A wafer prealigner's column ends in a hollow cap. This part closes the hollow from below, so that an exhaust of 15 l/min draws air inward where moving parts emerge.

- Datum: column's middle, cap's underside; mm.
- Cap: hollow 108 x 138 with solid corner blocks; M3 threads at (±42, ±61). Its own gaps total 125 mm².
- Column covers: inner faces at x = ±58, y = ±73. Posts fill the corners beyond x = ±47, y = ±53.
- Fixed bearing head: 40 across, at (4.5, 8), flush with the cap's underside.
- Two rods: 10 across, at (-6.5, -55) and (15.5, -55), rising 15. Nothing may rub.
- Suction fitting: from below at (30, -55), M5 stud 4 long.
- The lift's stand ends 2 below the cap.
- Air speed: 0.5 m/s on average over all gaps.
- Cleanroom, 300 a year.

Air flow sets the gaps. 15 l/min is 250,000 mm³/s, which at 0.5 m/s feeds 500 mm², and the cap takes 125 of that. I leave 0.75 mm round the bearing head and both rods, with holes of 41.5 and 11.5 mm. These add 147 mm², so the average is 250,000 / 272 = 920 mm/s, and nothing rubs.

The part is flat, so it is laser cut from 1 mm 6061-T6 sheet and tumbled. At 1 mm it stays 1 mm above the lift's stand. The sheet is too thin for an M5 thread, but the fitting's 4 mm stud reaches through it and a 2.5 mm thin nut.

The outline is 115 x 145 mm, notched at the corners for the posts, with 0.5 mm of room to posts and covers. It laps the cap's rim by 3.5 mm, so this outer gap doesn't open into the hollow. Four 3.4 mm holes take the M3 screws.

CAD program (CadQuery, mm):

```python
"""Cap baffle. Shuts the cap's hollow, on which the exhaust port draws: 15 l/min flow inward through all the gap seals at 0.9 m/s.

z = 0 is the baffle's underside; its top, at z = 1, lies on the cap's underside.
"""

import cadquery as cq

BOTH = (-1, 1)
CLEAR = {2: 2.4, 2.5: 2.9, 3: 3.4, 4: 4.5, 5: 5.5, 8: 9}
SHEET = 1
COLUMN = (-54, 37)
COLUMN_W = 118
COLUMN_L = 148
GAP_SEAL = 1.5
PILLAR_W, PILLAR_L = 11, 20
PILLAR_X, PILLAR_Y = COLUMN_W / 2 - SHEET - PILLAR_W / 2, COLUMN_L / 2 - SHEET - PILLAR_L / 2
COVER_GAP = 0.5
BAFFLE_SCREW = (42, 61)
DUCT = (-24, -18)
AXIS = (-49.5, 45)
HOUSING_D = 40
LIFT = (AXIS[0], -18)
LIFT_ROD_D = 10
RODS = [(s * 11, 0) for s in BOTH]


def corners(x, y):
    return [(x, y), (-x, y), (-x, -y), (x, -y)]


BAFFLE_SCREWS = corners(*BAFFLE_SCREW)
CAP_AXIS, CAP_LIFT, CAP_DUCT = ((x - COLUMN[0], y - COLUMN[1]) for x, y in (AXIS, LIFT, DUCT))

inset = 2 * (SHEET + COVER_GAP)
pillars = (
    cq.Workplane("XY")
    .pushPoints(corners(PILLAR_X, PILLAR_Y))
    .rect(PILLAR_W + 2 * COVER_GAP, PILLAR_L + 2 * COVER_GAP)
    .extrude(SHEET)
)
baffle = (
    cq.Workplane("XY")
    .box(COLUMN_W - inset, COLUMN_L - inset, SHEET, centered=(True, True, False))
    .cut(pillars)
    .edges("|Z")
    .fillet(COVER_GAP)
)
baffle = (
    baffle.faces(">Z")
    .workplane(origin=(0, 0, 0))
    .pushPoints([CAP_AXIS])
    .hole(HOUSING_D + GAP_SEAL)
    .pushPoints([(CAP_LIFT[0] + x, CAP_LIFT[1] + y) for x, y in RODS])
    .hole(LIFT_ROD_D + GAP_SEAL)
    .pushPoints([CAP_DUCT])
    .hole(CLEAR[5])
    .pushPoints(BAFFLE_SCREWS)
    .hole(CLEAR[3])
)

result = baffle
```
